A robot's cover is folded from one aluminium sheet, 1.52 mm thick. At its two front corners a sloping side and the sloping front meet but aren't joined. Design the piece that closes such a corner from inside.

The seam is 96 mm long, with a gap of about 1.3 mm. The two faces turn 52 degrees from one to the other, so the angle inside is 128 degrees. Each face has two 4.1 mm holes, 12 mm from the corner line and 19 mm to either side of the seam's middle.

Lifting loads go elsewhere; this joint only has to keep the corner from springing open or rattling when it is knocked. It gets wet and hot, up to 70 °C. Two per cover make 100 a year.

The piece must lie flat on both faces, so it is a strip with one bend of 52 degrees along its middle. It is made of the cover's own 1.52 mm aluminium 5052-H32: the same metal can't corrode against the cover, and offcuts of that sheet will do.

Each leg is 20 mm wide. With the holes 12 mm from the bend, 8 mm remain to the edge, twice a 4 mm rivet's diameter. The strap is 54 mm long, which leaves the same 8 mm beyond the holes at each end. It doesn't need to cover the whole seam, since it only holds the faces in line.

Four 4.1 mm holes match the cover's, and blind rivets go in from outside. Welding would close the gap too, but would warp such thin faces. The free corners are rounded by 4 mm. Laser and brake make it without any tooling of its own.

CAD program (FreeCAD, mm):

```python
"""Front strap."""

import math
import FreeCAD as App
import Part
from FreeCAD import Vector

SKIN = 1.52
BEND_R = {SKIN: SKIN}  # inside
RIVET_HOLE = {4: 4.1}
SIDES = (-1, 1)
DECK_Z, DECK_X, DECK_FRONT = 231, 140, -243
FENDER_Z = 185
FENDER_IN = 190
SKIRT_Y = 311
STRAP_LEG, STRAP_RIVET = 20, 12
SEAMS = {"front": (DECK_FRONT, -SKIRT_Y, 38)}  # ends, rivet pitch


def seam(name):
    """The angle, in radians, by which each leg of the strap falls under a corner of the cover."""
    top_y, low_y, _ = SEAMS[name]
    top, low = Vector(DECK_X, top_y, DECK_Z), Vector(FENDER_IN, low_y, FENDER_Z)
    faces = [(low - top).cross(way) for way in (Vector(1, 0, 0), Vector(0, 1, 0))]
    return faces[0].getAngle(faces[1]) / 2


def strap_rivets(name):
    """On the strap's upper faces: each place and the way out of the face."""
    fall, pitch = seam(name), SEAMS[name][2]
    y, z = STRAP_RIVET * math.cos(fall), -STRAP_RIVET * math.sin(fall)
    return [
        (Vector(way * pitch / 2, leg * y, z), Vector(0, leg * math.sin(fall), math.cos(fall)))
        for leg in SIDES
        for way in SIDES
    ]


def corner_strap(name):
    fall, half = seam(name), SEAMS[name][2] / 2 + 8
    y, z = STRAP_LEG * math.cos(fall), -STRAP_LEG * math.sin(fall)
    inner = BEND_R[SKIN]
    outer = inner + SKIN

    # Cross-section at one end of the strap
    up = Vector(0, 0, 1)
    left, right = [Vector(0, leg * math.sin(fall), math.cos(fall)) for leg in SIDES]
    centre = Vector(-half, 0, -outer / math.cos(fall))
    left_tip, right_tip = Vector(-half, -y, z), Vector(-half, y, z)
    profile = Part.Wire([
        Part.LineSegment(left_tip, centre + left * outer).toShape(),
        Part.Arc(centre + left * outer, centre + up * outer, centre + right * outer).toShape(),
        Part.LineSegment(centre + right * outer, right_tip).toShape(),
        Part.LineSegment(right_tip, right_tip - right * SKIN).toShape(),
        Part.LineSegment(right_tip - right * SKIN, centre + right * inner).toShape(),
        Part.Arc(centre + right * inner, centre + up * inner, centre + left * inner).toShape(),
        Part.LineSegment(centre + left * inner, left_tip - left * SKIN).toShape(),
        Part.LineSegment(left_tip - left * SKIN, left_tip).toShape(),
    ])
    strap = Part.Face(profile).extrude(Vector(2 * half, 0, 0))

    # Round the free corners of both legs
    corners = [
        e for e in strap.Edges
        if abs(e.CenterOfMass.x) > half - 0.01 and abs(e.CenterOfMass.y) > y - SKIN
    ]
    strap = strap.makeFillet(4, corners)

    reach = 2 * SKIN
    holes = [
        Part.makeCylinder(RIVET_HOLE[4] / 2, 2 * reach, place - out * reach, out)
        for place, out in strap_rivets(name)
    ]
    return strap.cut(holes)


result = corner_strap("front")
Part.show(result)
```
